Water that enters around a hatch in the station's deck collects in a steel gutter. It has to go down through a cabinet full of electrics and leave below the floor.

Heights are from the ground.
- The gutter's floor is 3 mm mild steel with its underside at 2,054 mm. It has a 17 mm drain hole.
- Directly below, the cabinet's floor lies between 59.2 and 60 mm, with a 24 mm hole on the same axis.

In the worst storm 0.05 litres a second arrive, and the gutter may fill to 20 mm. Nobody will be able to reach the inside for cleaning or painting. No other load. Quantity: 60 a year.

Hole and floor opening are in line, so a straight tube with two square saw cuts is enough: no elbow to clog and no joint on the way down.

The bore matches the 17 mm drain hole, so there is no step to catch dirt. At 20 mm of water it passes about 0.6 x 227 mm2 x 0.63 m/s = 0.085 l/s, against 0.05 l/s needed. With a 1.5 mm wall the outside is 20 mm, which leaves 2 mm all round in the cabinet's floor.

The tube is 2,009 mm long. It starts at the gutter's underside, where it is welded on, and ends 45 mm above the ground, 14 mm below the floor sheet, so that drops fall clear. The bore stays wet and cannot be coated or repainted, which is why the tube is stainless steel 304 although the gutter is mild steel.

The model, in FreeCAD:

```python
"""Downpipe."""

import FreeCAD as App
import Part
from FreeCAD import Vector

DECK_Z = 2100
DECK_T = 3
BEAM = (60, 40)
BASE_Z = 60
BEAM_TOP = DECK_Z - DECK_T
BEAM_UNDER = BEAM_TOP - BEAM[1]
GUTTER_T = 3
DRAIN_D = 20
DRAIN_WALL = 1.5


def rod(d, low, high):
    """Upright cylinder between two heights."""
    return Part.makeCylinder(d / 2, high - low, Vector(0, 0, low))


DRAIN_Z = (BASE_Z - 15, BEAM_UNDER - GUTTER_T)

pipe = rod(DRAIN_D, *DRAIN_Z).cut(rod(DRAIN_D - 2 * DRAIN_WALL, *DRAIN_Z))

result = pipe
Part.show(result)
```
